Inside a drone's side battery, soft pouch cells must not rest on the hard ridges of their metal case. The cell block is 264 long and 88 wide, and weighs 10.5 kg. The case is 98 wide inside. Along both edges of its floor runs a ridge for screws, 8 high and reaching 8 in from the wall.

What is wanted is a support under the block that keeps it above those ridges, also in a landing at 2 g. It is sealed inside the case, and 100 are needed a year.

The ridges leave 82 mm of free floor between them, while the cells are 88 wide and so overhang both. A foam block 76 wide lies between the ridges with 3 to spare on each side. It is as long as the cells, 264, so every pouch in the row is carried.

At 12 thick it holds the cells 4 above the ridges. A 2 g landing presses with 10.5 x 9.81 x 2 = 206 N on about 20,000 mm², or 0.01 MPa, so the foam has to be firm enough to give less than 4 at that pressure.

It is laser-cut from sheet, which needs no tool. The corners are rounded by 6.

CAD program (CadQuery, mm):

```python
"""Cell bed."""

import cadquery as cq

BED = (264, 76, 12)


def make_cell_bed():
    """Keeps a side pack's pouches off the case's screw ports."""
    return (
        cq.Workplane("XY")
        .box(*BED, centered=(True, True, False))
        .edges("|Z")
        .fillet(6)
    )


result = make_cell_bed()
```
